At the foot of a spin coater's hollow spindle, vacuum has to pass from a fixed hose into the turning shaft. This cap does that, and covers the encoder. 150 a year. Depths are down from the motor's underside.

- Motor's bottom cap: pilot 49.97 mm, 2 deep; three M3 threads on a 60 mm circle, one opposite the encoder's cable.
- Encoder: 49 mm across its ears, down to 14.5. Its cable outlet is 12 mm wide and ends at 13.
- Shaft: 8 mm, ending at 27, turning at 7,000 rpm.
- Lip seal: 8 × 18 × 5, air above and vacuum below, renewed yearly. It must run true to the shaft.
- Hose elbow: G1/8, 6 mm of thread, pointing down.

Vacuum is up to 80 kPa below atmosphere. Resist, PGMEA and isopropanol may be sucked down. The spindle is lowered through a 70.2 mm bore, and the floor is at 99.

The seal lasts only if it is concentric with the shaft, so the 50 mm pilot bore and the 18 mm seal seat are turned in one chucking.

From the top, an encoder space 18 mm deep leaves 3.5 mm under the encoder. The seal's seat follows, with a bevelled mouth. A shoulder 3.5 mm wide stops the seal there: air presses it down with 0.08 × π/4 × (18² − 8²) = 16 N, so it can't be sucked out of place.

Below is an 11 mm chamber, which leaves 1.5 mm round the shaft and 5 mm under its end. The G1/8 port is at the very bottom, so liquid runs out and doesn't stand against the seal.

The bell is 70 mm across, to pass the 70.2 mm bore, and narrows to a 28 mm boss round the port. A notch 16 mm wide lets the cable out, midway between two screws. Bare 6061 stands the resist, PGMEA and isopropanol that may be sucked down.

The part in CadQuery (millimetres):

```python
"""Vacuum cap. Bell over the encoder, with the rotary seal's seat, the vacuum chamber and its port. Origin: its top face."""

import cadquery as cq

CLEAR = {2.5: 2.9, 3: 3.4, 4: 4.5, 5: 5.5, 6: 6.6}
PIPE_D = 9.73
EDGE = 0.5  # chamfer on turned edges
MOTOR_D = 70
MOTOR_PCD = 60
BELL_BORE, BELL_DEPTH, BELL_L, BELL_SPIGOT, BELL_BOSS_D, BELL_TOTAL, CHAMBER_D = 50, 18, 22, 2, 28, 42, 11
ENCODER_H = 12
CHAMBER_FLOOR, NOTCH_W, NOTCH_DEPTH = 10, 16, ENCODER_H + BELL_SPIGOT
SEAL_D = 18
SEAL_W = 5
SEAL_MOUTH_R = 0.3
SEAL_MOUTH_L = 0.8

r, bore, seat, neck, seal_floor = MOTOR_D / 2, BELL_BORE / 2, SEAL_D / 2, BELL_BOSS_D / 2, -BELL_DEPTH - SEAL_W
chamber_floor = CHAMBER_FLOOR - BELL_TOTAL

cap = (
    cq.Workplane("XZ")
    .polyline([(bore + EDGE, 0), (r, 0), (r, EDGE - BELL_L), (r - EDGE, -BELL_L), (neck, -BELL_L), (neck, EDGE - BELL_TOTAL),
               (neck - EDGE, -BELL_TOTAL), (PIPE_D / 2, -BELL_TOTAL), (PIPE_D / 2, chamber_floor),  # G1/8
               (CHAMBER_D / 2, chamber_floor), (CHAMBER_D / 2, seal_floor), (seat, seal_floor), (seat, -BELL_DEPTH - SEAL_MOUTH_L),
               (seat + SEAL_MOUTH_R, -BELL_DEPTH), (bore, -BELL_DEPTH), (bore, -EDGE)])
    .close()
    .revolve(360, (0, 0, 0), (0, 1, 0))
)

screws = cq.Workplane("XY").polarArray(MOTOR_PCD / 2, 90, 360, 3).circle(CLEAR[3] / 2).extrude(-BELL_L)
cap = cap.cut(screws)

# way out for the encoder's cable
notch = cq.Workplane("XY").center(0, -r).rect(NOTCH_W, r).extrude(-NOTCH_DEPTH)
cap = cap.cut(notch)

result = cap
```
